A sliding sleeve is locked on a 30 mm square steel tube by a hand lever with an M8 stud. Design the piece between stud and tube, so that the stud neither dents the tube's 2 mm wall nor scores it.

Take the sleeve's inner face as zero and count outward. The sleeve wall runs from 0 to 2 mm and has a 21.5 mm round hole. A pad welded outside has a 23.5 mm round pocket from 2 to 5 mm, with the stud coming through its middle. The tube's face can lie up to 1 mm inside zero, and its flat is 24 mm wide. The piece goes in from outside before the pad is welded on, and must never fall out, even with the tube removed. The tube, pushed in from the end, has to move it aside; its end is capped, with a 1 mm chamfer round the cap's outer edge. Clamp force is about 2,500 N. 480 a year.

This is a stepped disc, turned and parted off in one holding. A 21 mm body runs in the 21.5 mm hole and covers most of the tube's 24 mm flat, so the force goes out towards the stiff corners. A 23 mm flange, 1 mm thick, is trapped between sleeve and pad and keeps the shoe captive.

The total thickness is 5 mm. Pushed right out, the nose lies flush with the sleeve's inner face and lets the tube pass. Pushed in, it stands 2 mm proud, twice the 1 mm that it may have to reach. A 1 mm chamfer on the nose meets the one on the tube's cap and lets the incoming tube push it back. The nose's chamfer alone would not do: with the shoe right in, it ends 1 mm inside the sleeve's inner face, and a square tube end would butt against the disc's straight side. Hold the tube against the sleeve's far side as it goes in, so that the two slopes meet over their full 1 mm.

If only its two outer edges bear, 2,500 N bends the disc to about 110 MPa. The stud's end turns on the back at every setting, so I use pre-hardened 42CrMo4, which resists wear there and needs no heat treatment afterwards. It is blackened.

The model, in build123d:

```python
"""Clamp shoe."""

from build123d import *

shoe_steps = [(21, 0, 4), (23, 4, 5)]
shoe_lead = 1


def contour(steps, edge=0.4):
    """(radius, z) along steps of (diameter, from, to), with the outside corners broken."""
    points = []
    for k, (d, z0, z1) in enumerate(steps):
        low = min(edge, (d - (steps[k - 1][0] if k else 0)) / 4)
        high = min(edge, (d - (steps[k + 1][0] if k + 1 < len(steps) else 0)) / 4)
        points += [(d / 2 - low, z0), (d / 2, z0 + low)] if low > 0 else [(d / 2, z0)]
        points += [(d / 2, z1 - high), (d / 2 - high, z1)] if high > 0 else [(d / 2, z1)]
    return points


def half_section(points):
    """What lies between a contour and the z axis."""
    with BuildSketch(Plane.XZ) as sketch:
        Polygon((0, points[0][1]), *points, (0, points[-1][1]), align=None)
    return sketch.sketch


def shoe_contour():
    """The nose is chamfered, so that the tube pushes it back on its way in."""
    return [*contour(shoe_steps, shoe_lead)[:2], *contour(shoe_steps, 0)[1:]]


with BuildPart() as part:
    revolve(half_section(shoe_contour()))

result = part.part
```
